- Presses a plastic pad onto a guide shaft, so that a motor-driven slide can't roll while it pulls a measuring pickup.
- Datum: the point midway between two M1.6 screws, 4 mm apart along the travel, on the slide's flat seat. A clamp plate covers 2 mm either side of the screw line.
- Shaft: 4.97 mm diameter, axis 11 mm across from the datum and 7 mm below the seat.
- Pad: 4 mm across, 3.69 high, with a peg 1.9 mm across on top. Its axis must point at the shaft's centre.
- Force wanted: about 0.9 N. Knocks lift the pad another 0.3 mm.
- From 2 to 8 mm across, the slide lies 0.7 mm below the seat.
- A switch stands 14.3 mm across, and this part passes it on long strokes.
- Needed: 2,000 a year, for dusty workshop air.

A flat leaf gives a light force in little height and holds the pad without a guide of its own. It is laser cut from 0.15 mm spring-hard 301, which needs no die, and bent on a former.

The leaf is 8 mm wide. It runs level over the seat, then slopes down 8° from 5.5 mm out, which sets it square on a pad aimed at the shaft's centre. A 2 mm hole takes the peg.

Before fitting, the slope is set 6° further down. Over 6.3 mm from bend to pad that is 0.66 mm of deflection. With 9.9 mm free, the force is 3 x 193,000 x (8 x 0.15³ / 12) / 9.9³ x 0.66 = 0.9 N.

A knock raises it to 1.3 N. At the clamp's edge that gives 1.3 x 9.9 / (8 x 0.15² / 6) = 430 MPa, which spring-hard 301 stands.

The leaf ends 13.9 mm out, 0.4 short of the switch.

The model, in build123d:

```python
"""Pad spring."""

from math import cos, radians, sin
from build123d import *

SECOND_X = 11
SLIDE_TOP = 7
LEAF_W = 8
LEAF_HOLES = (-2, 2)
LEAF_HOLE = 1.9
CLAMP_L = 4
PAD_LEAF_T = 0.15
PAD_BEND_X = 5.5
PAD_BEND_R = 1
PAD_ANGLE = 8
PEG_D = 1.9
PAD_RUN, PAD_DROP = SECOND_X - PAD_BEND_X, SLIDE_TOP - PAD_BEND_R
PAD_REACH = PAD_RUN * cos(radians(PAD_ANGLE)) + PAD_DROP * sin(radians(PAD_ANGLE))
PAD_LEG = PAD_REACH + 2
PAD_SLOPE = Pos(PAD_BEND_X, 0, -PAD_BEND_R) * Rot(0, PAD_ANGLE, 0) * Pos(0, 0, PAD_BEND_R)
STAND = (Align.CENTER, Align.CENTER, Align.MIN)


def block(x0, x1, y0, y1, z0, z1, mode=Mode.ADD):
    with Locations(((x0 + x1) / 2, (y0 + y1) / 2, (z0 + z1) / 2)):
        Box(abs(x1 - x0), abs(y1 - y0), abs(z1 - z0), mode=mode)


def holes(d, depth, places, way=(0, 0, -1)):
    with Locations(*[Plane(place, z_dir=way) for place in places]):
        Cylinder(d / 2, depth, align=STAND, mode=Mode.SUBTRACT)


with BuildPart() as leaf:
    block(-CLAMP_L / 2, PAD_BEND_X, -LEAF_W / 2, LEAF_W / 2, 0, PAD_LEAF_T)
    revolve(leaf.faces().sort_by(Axis.X)[-1], Axis((PAD_BEND_X, 0, -PAD_BEND_R), (0, 1, 0)), PAD_ANGLE)
    with Locations(PAD_SLOPE):
        block(0, PAD_LEG, -LEAF_W / 2, LEAF_W / 2, 0, PAD_LEAF_T)
        holes(PEG_D + 0.1, PAD_LEAF_T, [(PAD_REACH, 0, PAD_LEAF_T)])
    holes(LEAF_HOLE, PAD_LEAF_T, [(0, y, PAD_LEAF_T) for y in LEAF_HOLES])

result = leaf.part
```
